Operators must see which of two grippers they are setting, so each carriage shows its number on a small plate at the front. The flat front face has two M3 threads, 7 mm deep and 46 mm apart, 12 mm above its lower edge. A pointer bracket begins 22 mm above that edge. On the left carriage, hoses and cables cross in front of the face, 15.7 to 36.3 mm above the edge and at least 4.5 mm off the face. The plate is wiped often and wetted by coolant, but carries no load. With two to a head, 50 are needed a year.

Coolant and wiping rule out paper or painted labels, so this is 1 mm stainless sheet, cut by laser with its holes in one pass.

The height follows from the neighbours. Centred on the screws at 12 mm, an 18 mm plate spans 3 to 21 mm above the edge and stops 1 mm short of the pointer bracket. At 55 mm long it leaves 2.8 mm of metal outside each hole and room for a number between the screw heads. On the left carriage the hoses and cables hide the plate's top 5.3 mm, which leaves 12.7 mm of its height in view.

A blank plate would not tell the grippers apart, so the same laser engraves the number: 1 on 25 plates a year and 2 on the other 25, 10 mm high, with its foot 1.5 mm above the plate's lower edge. It ends 14.5 mm above the carriage's edge, 1.2 mm below the lowest cable; centred on the plate, it would reach 17 mm and lose its top 1.3 mm behind the cables. Its strokes are 1.5 mm wide and 0.1 mm deep, as the plate is wiped often. The program draws the plate with the 1, and the other with `make_name_plate(2)`.

The 3.4 mm holes take M3 button screws with some play. The corners are rounded to 1 mm, so that a cloth or a hand does not catch on them.

CAD program (FreeCAD, mm):

```python
"""Name plate, drawn lying flat, with the number 1; make_name_plate(2) draws the other gripper's.

The origin is the middle of its back, which sits 12 mm above the carriage's lower edge; +Y points up and +Z to the front.
"""

import FreeCAD as App
import Part
from FreeCAD import Vector

M3_CLEAR = 3.4
NAME_L = 55
NAME_H = 18
NAME_T = 1
NAME_SCREW_X = 23
NUMBER_FOOT, NUMBER_DEPTH = 1.5, 0.1  # the foot's height above the plate's lower edge keeps the number below the cables
NUMBERS = {  # outlines, from the middle of the foot
    1: [(-0.75, 0), (0.75, 0), (0.75, 10), (-0.75, 10), (-2.5, 8.5), (-2.5, 6.8), (-0.75, 8.1)],
    2: [(-3, 0), (3, 0), (3, 1.5), (-1.5, 1.5), (-1.5, 4.25), (3, 4.25), (3, 10), (-3, 10), (-3, 8.5), (1.5, 8.5), (1.5, 5.75), (-3, 5.75)],
}


def make_name_plate(number=1):
    plate = Part.makeBox(NAME_L, NAME_H, NAME_T, Vector(-NAME_L / 2, -NAME_H / 2, 0))
    corners = [e for e in plate.Edges if e.BoundBox.ZLength > NAME_T / 2]
    plate = plate.makeFillet(1, corners)
    for x in (-NAME_SCREW_X, NAME_SCREW_X):
        plate = plate.cut(Part.makeCylinder(M3_CLEAR / 2, NAME_T + 2, Vector(x, 0, -1)))

    # engraved by laser
    points = [Vector(x, y + NUMBER_FOOT - NAME_H / 2, NAME_T) for x, y in NUMBERS[number]]
    outline = Part.Face(Part.makePolygon(points + points[:1]))
    return plate.cut(outline.extrude(Vector(0, 0, -NUMBER_DEPTH)))


result = make_name_plate()
Part.show(result)
```
